- Passes the pull of a nut to a split clamp at the end of a robot's shaft, inside a vacuum chamber.
- The clamp's two halves close round a 16 mm shaft seat. The seat ends 0.5 mm inside the clamp's end face, and an M8 stud goes on from there.
- On the stud: this part, an M8 washer 16 mm across, and an M8 nut. From the clamp's face, 22 mm of stud are free.
- Both halves must be pressed evenly against the end ring of a bellows, 34 mm across, which bears on the shaft's far shoulder.
- The clamp's face reaches 22 mm to each side of the axis and 23 mm above it. Below the axis it reaches 13 mm, and 24 mm in the middle 25 mm of its width.
- Yearly number: 60.

A washer 16 mm across would sink into the clamp's 16 mm bore, land on the end of the shaft's seat 0.5 mm further in, and the nut would then tighten against the shaft itself and not press the clamp. This ring bridges the bore. At 34 mm across it bears on both halves, with 8.5 mm of radial contact outside the bore, and stays within the clamp's face.

It is 3 mm thick. The washer presses just inside the edge of the bore, so the ring bends as well as shears, and the nut must be tightened only lightly. Ring, washer and nut together use less than 12 mm of the stud.

The hole is 8.5 mm, loose on the M8 stud, because the shaft's seat already centres the clamp.

Stainless 304 needs no coating in the vacuum. The ring is turned and parted from bar, and every edge is broken by 0.5 mm so that it lies flat and sheds no burrs.

The model, in FreeCAD:

```python
"""End collar."""

import FreeCAD as App
import Part
from FreeCAD import Vector

EDGE = 0.5  # chamfer on every edge of the ring
END_COLLAR_D = 34
END_COLLAR_BORE = 8.5
END_COLLAR_T = 3


def tube(bore, d, y0, y1, edge=EDGE):
    base, axis = Vector(0, y0, 0), Vector(0, 1, 0)
    outside = Part.makeCylinder(d / 2, y1 - y0, base, axis)
    inside = Part.makeCylinder(bore / 2, y1 - y0, base, axis)
    ring = outside.cut(inside)
    return ring.makeChamfer(edge, [e for e in ring.Edges if isinstance(e.Curve, Part.Circle)])


result = tube(END_COLLAR_BORE, END_COLLAR_D, 0, END_COLLAR_T)
Part.show(result)
```
